Weather shell of a quadcopter; a metal frame inside carries the loads. Millimetres from the point where the arm axes cross, x aft, z up.
- Metal arm sockets, 51 across, leave level at 45, 135, 225 and 315°. A foam ring, 58.2 across when free, seals each at 239 to 245 out. Collars start at 253.5.
- Eight frame posts at x -145, -60, 85, 160 and y ±28, in grommets for 12 mm holes in a 2 mm panel; belly outside at z -88.
- Lid: meets at z 46, 431 x 266, centred on x 7; gasket 6 wide; lugs on an oval 404 x 242.
- A 384 x 231 deck drops in.
- Latches: nose, and x 69 on both flanks; two M2.5 screws each, at z 27 and 35.
- M12 glands at (-12, 42) and (26, 42); 16 mm air port at (12, -42); M12 button at (7, 139.6, 18); upright SMA jack at (234, 0, 32).
- IP54; 120 a year; tool under €10,000.

A closed shell with four hollow stubs suits rotational moulding. One simple tool makes it in one piece, where an injection mould of this size would exceed the tool limit. PA6 is tough, but it swells with moisture. The moulding is therefore conditioned in room air before it is opened and drilled.

The wall is 2 mm, as the grommets need. The stubs are 60 mm outside and 56 mm inside, which squeezes the foam ring from 3.6 to 2.5 mm. They end 251 mm out, so they can grow by 2.5 mm before they touch the collars. Fillets of 16 mm blend them into the body.

The hatch is 406 x 244 mm. It passes the deck, gives the lugs 1 mm of play and leaves a flat ledge 11 to 12 mm wide for the gasket. Latches and button get flat seats on the curved sides, and a blunt shelf at the tail carries the antenna jack.

The part in FreeCAD (millimetres):

```python
"""Hull."""

import math
import FreeCAD as App
import Part
from FreeCAD import Vector

ARM_ANGLES = (135, 45, 315, 225)  # front right, rear right, rear left, front left
NOSE_X, TAIL_X, HALF_WIDTH = -220, 234, 140
BODY_X = (NOSE_X + TAIL_X) / 2
CROWN_Z, SEAM_Z, BELLY_Z, KEEL_Z = 135, 46, -88, -99
PLAN_FULLNESS, DOME_FULLNESS, BOW_FULLNESS, BILGE_FULLNESS = 2.65, 2.1, 3.7, 2.4
HULL_WALL = 2
CORNER_FILL = 0.8
STUB_D, STUB_END, STUB_BLEND = 60, 251, 16
HATCH_AXES = (203, 122)  # half the length and width of the routed hatch, which leaves a flat ledge 11 to 12 wide
WHIP_X = 234
WHIP_Z = 32
WHIP_SHELF_R = 9
GLAND_SPOTS = [(-12, 42), (26, 42)]  # in the belly
STATIC_SPOT = (12, -42)
STATIC_BORE = 16
BUTTON_BEARING = 90
BUTTON_Z = 18
LATCHES = (180, -74, 74)
LATCH_Z, LATCH_PAD = 34, 0.6
LATCH_HOLES = [(-8, 0), (-16, 0)]
POST_XS = (-145, -60, 85, 160)
POST_Y = 28
POST_SPOTS = [(x, side * POST_Y) for x in POST_XS for side in (-1, 1)]


def pos(x, y, z):
    return App.Placement(Vector(x, y, z), App.Rotation())


def half_axes(z, inset=0):
    """Half the length and half the width of the waterline at z."""
    if z >= 0:
        rise, along, across = z / (CROWN_Z - inset), DOME_FULLNESS, DOME_FULLNESS
    else:
        rise, along, across = z / (KEEL_Z + inset), BOW_FULLNESS, BILGE_FULLNESS
    return ((TAIL_X - NOSE_X) / 2 - inset) * (1 - rise ** along) ** (1 / along), (HALF_WIDTH - inset) * (1 - rise ** across) ** (1 / across)


def oval_point(x, a, b, z, bearing):
    c, s = math.cos(math.radians(bearing)), math.sin(math.radians(bearing))
    reach = (abs(c) ** PLAN_FULLNESS + abs(s) ** PLAN_FULLNESS) ** (-1 / PLAN_FULLNESS)
    return Vector(x + a * reach * c, b * reach * s, z)


def oval(x, a, b, z, count=32, start=180):
    points = [oval_point(x, a, b, z, start + 360 * k / count) for k in range(count)]
    curve = Part.BSplineCurve()
    curve.interpolate(Points=points, PeriodicFlag=True, Parameters=[float(k) for k in range(count + 1)])
    return Part.Wire([curve.toShape()])


def hatch(offset, z):
    """The hull's opening, larger by offset all round."""
    return Part.Face(oval(BODY_X, *[half + offset for half in HATCH_AXES], z))


def bowl(inset):
    floor = math.asin((BELLY_Z + inset) / (KEEL_Z + inset))
    levels = [(KEEL_Z + inset) * math.sin(floor * k / 8) for k in range(8, 0, -1)] + [13 * k for k in range(6)]
    return Part.makeLoft([oval(BODY_X, *half_axes(z, inset), z) for z in levels], True, False, False, 8)


def hull_seat(bearing, z):
    """A flat seat on the hull's side: x up the hull, z out of it."""
    def skin(turn, rise):
        return oval_point(BODY_X, *half_axes(z + rise), z + rise, bearing + turn)
    across = skin(1, 0) - skin(-1, 0)
    normal = across.cross(skin(0, 1) - skin(0, -1))
    turn = App.Rotation(normal.cross(across), across * -1, normal, "ZXY")
    return App.Placement(skin(0, 0), turn) * pos(0, 0, LATCH_PAD)


def latch_seat(bearing):
    """Where a latch's base lies, with the origin under the lever's pivot."""
    return hull_seat(bearing, LATCH_Z) * pos(9, 0, 0)


def pad(seat, low, high, width, run_out, inset):
    """A flat seat on the curved shell. Its sides slope, and it runs out gently downward."""
    def outline(sink, side, run_out):
        points = [Vector(x, y * (width / 2 + side), -inset - sink)
                  for x, y in ((low - run_out, -1), (high + side, -1), (high + side, 1), (low - run_out, 1))]
        return Part.makePolygon(points + points[:1])
    solid = Part.makeLoft([outline(0, -inset / 3, -inset / 6), outline(12, 17 - inset / 3, run_out - inset / 6)], True)
    return solid.transformed(seat.toMatrix())


def whip_shelf(inset):
    """A blunt wedge at the tail that carries the antenna"""
    def plan(z, x, r):
        nose = [Vector(x + r * math.cos(a), r * math.sin(a), z) for a in (-math.pi / 4, 0, math.pi / 4)]
        root = [Vector(nose[0].x - 26, side * (nose[2].y + 26), z) for side in (1, -1)]
        return Part.Wire([Part.Arc(*nose).toShape()] + Part.makePolygon([nose[2], *root, nose[0]]).Edges)
    r, top = WHIP_SHELF_R - inset, WHIP_Z - inset
    levels = [(-32, WHIP_X - 19, r), (0, WHIP_X + 1, r), (top - CORNER_FILL, WHIP_X, r), (top, WHIP_X, r - CORNER_FILL)]
    return Part.makeLoft([plan(*level) for level in levels], True, True)


def hull_form(inset, stub_end):
    """The hull as a solid: its outside, or with the wall as inset the room within."""
    form = bowl(inset)
    for angle in ARM_ANGLES:
        stub = Part.makeCylinder(STUB_D / 2 - inset, stub_end - 100)
        outward = App.Placement(Vector(100, 0, 0), App.Rotation(Vector(0, 1, 0), 90))
        stub.Placement = App.Placement(Vector(0, 0, 0), App.Rotation(Vector(0, 0, 1), angle)) * outward
        form = form.fuse(stub)
    roots = [e for e in form.Edges
             if isinstance(e.Curve, Part.BSplineCurve) and e.BoundBox.ZLength > 20 and abs(e.CenterOfMass.y) > 50]
    form = form.makeFillet(STUB_BLEND + inset, roots)
    for bearing in LATCHES:
        form = form.fuse(pad(latch_seat(bearing), -22, 3.5, 13, 20, inset))
    form = form.fuse(pad(hull_seat(BUTTON_BEARING, BUTTON_Z), -9, 9, 18, 20, inset))
    form = form.fuse(whip_shelf(inset))
    top = SEAM_Z - inset - bool(inset) * CORNER_FILL
    form = form.common(Part.makeBox(600, 500, 200, Vector(-300, -250, top - 200)))
    if inset:  # the wall fills the corner under the ledge
        ledge = SEAM_Z - inset
        form = form.fuse(Part.makeLoft([oval(BODY_X, *half_axes(z, inset + extra), z)
                                        for z, extra in ((ledge - CORNER_FILL, 0.05), (ledge, CORNER_FILL))], True))
    return form


def hull_holes():
    """Each drilled hole of the hull: where it enters, with z out of the skin, and its diameter."""
    belly = [(spot, 12.2) for spot in POST_SPOTS + GLAND_SPOTS] + [(STATIC_SPOT, STATIC_BORE)]
    return ([(App.Placement(Vector(*spot, BELLY_Z), App.Rotation(Vector(1, 0, 0), 180)), d) for spot, d in belly]
            + [(latch_seat(bearing) * pos(*spot, 0), 2.9) for bearing in LATCHES for spot in LATCH_HOLES]
            + [(hull_seat(BUTTON_BEARING, BUTTON_Z), 12.2), (pos(WHIP_X, 0, WHIP_Z), 6.5)])


outside, room, holes = hull_form(0, STUB_END), hull_form(HULL_WALL, STUB_END + 5), hull_holes()
hull = outside.cut(room)
hull = hull.cut(hatch(0, SEAM_Z - 2 * HULL_WALL).extrude(Vector(0, 0, 4 * HULL_WALL)))
for place, d in holes:
    drill = Part.makeCylinder(d / 2, 3 * HULL_WALL, Vector(0, 0, -1.5 * HULL_WALL))
    hull = hull.cut(drill.transformed(place.toMatrix()))

result = hull.removeSplitter()
Part.show(result)
```
